- Carries a servo motor's magnet ring on a hollow shaft and drives the brake's lining.
- Datum: rear face of the shaft's rear bearing, rearward positive.
- Shaft: a cone from 0.5 to 2 mm narrows it from 45 to 43.5 mm; the 43.54 mm seat then runs to 28.5 mm. No assembly force may pass through the bearing.
- Magnet ring: bore 66 mm, outside 72 mm, from -3.5 to 16.5 mm.
- The fixed bearing housing, 62 mm outside, ends at 0.5 mm, so the magnets overlap it.
- Brake lining: 3 mm thick, from 24.5 to 27.5 mm, free to slide; its bore is 51.1 mm with two flats 48.1 mm apart. The brake's body has a 52 mm bore.
- 3,630 rpm; 3.6 N m peak from the motor, 2 N m from the brake.
- Quantity: 200 a year.

Behind the magnets the part must carry their flux, so it is steel. A free-cutting grade suits a piece that is almost all turning, with two milled flats.

The magnets overlap the bearing housing, so the front is a cup: 63 mm inside, with a 1.5 mm wall under the ring. Behind the housing the section is solid down to the shaft. A lip 1 mm high at the front stops the magnet ring while its bond sets. At peak torque the bond carries only 3.6 N m / 33 mm = 109 N.

The bore is 0.04 mm tighter than its seat over 26.5 mm. It is pressed home on the shaft's cone, which leaves 0.5 mm to the bearing's ring, so the press force stays in the shaft. The rear hub is 51 mm across, with flats 48 mm apart and 5 mm long, on which the lining can float.

CAD program (build123d, mm):

```python
"""Waist yoke. The brief's datum, the rear face of the rear bearing, lies at z = -4.5, and rearward is -z."""

import math
from collections import namedtuple
from dataclasses import dataclass
from build123d import *

EDGE = 0.3
BOND = 0.06
BEARING_SLIP = 0.02
PILOT = 2
Sensor = namedtuple("Sensor", "pole tracks package")  # width of a pole, from master to nonius track, side of the chip
SENSORS = {"iC-MU": Sensor(1.28, 3.6, 5), "iC-MU150": Sensor(1.5, 3.6, 5), "iC-MU200": Sensor(2, 4, 7)}


@dataclass(frozen=True)
class Actuator:
    """One size of hollow actuator. Its axis is z, the output looks along +z, and z = 0 is the face that it is bolted down on."""
    name: str
    od: float
    body: float
    flange: float
    web: float
    bolt: float
    bolts: int
    bolt_circle: float
    gear_size: int
    gear_length: float
    output_d: float
    output_circle: float
    output_screws: int
    wave_d: float
    wave_width: float
    shaft: float
    bore: float
    tube_wall: float
    collar_d: float
    collar: float
    plug_circle: float
    small_screw: float
    bearing: str
    bearing_od: float
    bearing_width: float
    seal_od: float
    seal_width: float
    stator_od: float
    rotor_od: float
    stack: float
    winding: float
    brake_length: float
    watts: int
    rpm: int
    amps: float
    wire: str
    brake_torque: float
    gear_grams: int
    sensor: str
    pole_pairs: int

    pin = property(lambda a: min(a.bolt, 5))
    pin_angle = property(lambda a: 180 / a.bolts)
    gear_face = property(lambda a: a.flange + a.gear_length)
    output = property(lambda a: a.gear_face + CARRIER)
    ring_top = property(lambda a: a.gear_face - PILOT - 1 - a.bolt)
    collar_top = property(lambda a: a.gear_face - 1 - a.wave_width)
    hub_od = property(lambda a: a.bearing_od + 4)
    hub_front = property(lambda a: a.collar_top - a.collar - 1)
    hub_rear = property(lambda a: CORE_FRONT - 4)
    rear_seat = property(lambda a: a.hub_rear + a.bearing_width + BEARING_GAP)
    seal_seat = property(lambda a: a.hub_front - a.bearing_width - 0.5 - a.seal_width)
    nose = property(lambda a: a.gear_face - 0.5)
    land_d = property(lambda a: a.shaft - LAND_RELIEF)
    yoke_bore = property(lambda a: a.shaft - 1.5)
    tail_d = property(lambda a: a.shaft - 2)
    core_rear = property(lambda a: CORE_FRONT - a.stack)
    yoke_od = property(lambda a: a.hub_od + 4)
    frame_rear = property(lambda a: a.core_rear - a.winding - 2)
    lining_front = property(lambda a: a.frame_rear - 1)
    yoke_rear = property(lambda a: a.lining_front - LINING - 1)
    brake_rear = property(lambda a: a.frame_rear - a.brake_length)
    board_seat = property(lambda a: a.brake_rear - 1.5)
    disc_face = property(lambda a: a.board_seat - BOARD_THICKNESS - SENSOR_HEIGHT - AIR_GAP)
    shaft_rear = property(lambda a: a.disc_face - DISC_THICKNESS)
    track_r = property(lambda a: a.pole_pairs * SENSORS[a.sensor].pole / math.pi)
    sensor_r = property(lambda a: a.track_r - SENSORS[a.sensor].tracks / 2)
    disc_d = property(lambda a: round(2 * a.track_r + 3.6))
    rear = property(lambda a: a.brake_rear - CAP_HEIGHT)
    tie_circle = property(lambda a: (a.body + a.stator_od) / 2)
    board_r = property(lambda a: a.stator_od / 2 - 1)
    board_bore = property(lambda a: round(2 * a.sensor_r - 1.4 * SENSORS[a.sensor].package))
    board_spread = property(lambda a: math.degrees(BOARD_ARC / (a.board_r - BOARD_HOLE_INSET)))
    socket_r = property(lambda a: a.stator_od / 2 - 4.5)
    tube_od = property(lambda a: a.bore - 1)
    tube_length = property(lambda a: a.gear_face + BUSH_SOCKET - 0.5 - (a.rear - 1))
    abutment = property(lambda a: a.shaft / 2 + 1)
    bush_d = property(lambda a: a.bore + 5)
    bush_flange_d = property(lambda a: a.shaft + 3)
    grease_circle = property(lambda a: a.wave_d - 2)
    fixed_pin = property(lambda a: circle_of(a.bolt_circle, 1, a.pin_angle))
    output_spots = property(lambda a: circle_of(a.output_circle, a.output_screws, OUTPUT_SCREW_ANGLE))
    output_pin = property(lambda a: circle_of(a.output_circle, 1, OUTPUT_PIN_ANGLE))
    grease_spots = property(lambda a: circle_of(a.grease_circle, 2, GREASE_ANGLE))


WAIST = Actuator("Waist", od=142, body=118, flange=10, web=5, bolt=6, bolts=8, bolt_circle=131,
                 gear_size=32, gear_length=42, output_d=112, output_circle=98, output_screws=8, wave_d=80, wave_width=13,
                 shaft=45, bore=39, tube_wall=1, collar_d=62, collar=7, plug_circle=54, small_screw=3,
                 bearing="6809", bearing_od=58, bearing_width=7, seal_od=55, seal_width=4,
                 stator_od=102, rotor_od=72, stack=20, winding=5, brake_length=18,
                 watts=750, rpm=3700, amps=4.4, wire="AWG20", brake_torque=2, gear_grams=2950, sensor="iC-MU150", pole_pairs=64)
CORE_FRONT = -1
AIR_GAP = 0.4
LINING = 3
CAP_HEIGHT = 10
BUSH_SOCKET = 3
CARRIER = 2
OUTPUT_SCREW_ANGLE, OUTPUT_PIN_ANGLE, GREASE_ANGLE = 15, 168, 90
LAND_RELIEF = 0.2
SEAL_CONE = 1.5
BEARING_GAP = 0.5  # each side of the rear bearing's inner ring, to the frame and to the yoke
BOARD_THICKNESS = 1.6
BOARD_ARC = 44
BOARD_HOLE_INSET = 4
SENSOR_HEIGHT, DISC_THICKNESS = 1, 2


def polar(radius, angle):
    return radius * math.cos(math.radians(angle)), radius * math.sin(math.radians(angle))


def circle_of(diameter, count, start=0):
    return [polar(diameter / 2, start + 360 * k / count) for k in range(count)]


def level(z, way=1):
    """A face square to z that looks up or down."""
    return Plane((0, 0, z), x_dir=(1, 0, 0), z_dir=(0, 0, way))


def broken(points, rounded=False):
    """A polygon; a third number chamfers that corner, or rounds it."""
    with BuildSketch() as sketch:
        with BuildLine():
            Polyline(*[p[:2] for p in points], close=True)
        make_face()
        for x, y, size in (p for p in points if len(p) == 3):
            (fillet if rounded else chamfer)(sketch.vertices().sort_by_distance((x, y, 0))[0], size)
    return sketch.face()


def half_section(points, rounded=False):
    """The (radius, z) outline of a round piece."""
    return Plane.XZ * broken(points, rounded)


def yoke_section(a, grinding=0.0):
    bore, nose, cup, rim, hub = a.yoke_bore / 2 - grinding, a.abutment, a.hub_od / 2 + 0.5, (a.yoke_od - BOND) / 2, a.shaft / 2 + 3
    return half_section([
        (bore, a.hub_rear - SEAL_CONE), ((a.shaft - BEARING_SLIP) / 2 - grinding, a.hub_rear), (nose, a.hub_rear), (nose, a.hub_rear - 1), (cup, a.hub_rear - 1), (cup, CORE_FRONT + 1.5),
        (rim + 1, CORE_FRONT + 1.5, EDGE), (rim + 1, CORE_FRONT), (rim, CORE_FRONT), (rim, a.core_rear, EDGE), (hub, a.core_rear), (hub, a.yoke_rear, EDGE), (bore, a.yoke_rear, EDGE + grinding)])


def yoke_flats(a):
    """Across the flats that drive the brake's lining, and their length."""
    return a.shaft + 3, LINING + 2


a = WAIST

across, length = yoke_flats(a)
with BuildPart() as yoke:
    revolve(yoke_section(a), Axis.Z)
    with BuildSketch(level(a.yoke_rear)):
        with GridLocations(across + 6, 0, 2, 1):
            Rectangle(6, a.shaft)
    extrude(amount=length, mode=Mode.SUBTRACT)

result = yoke.part
```
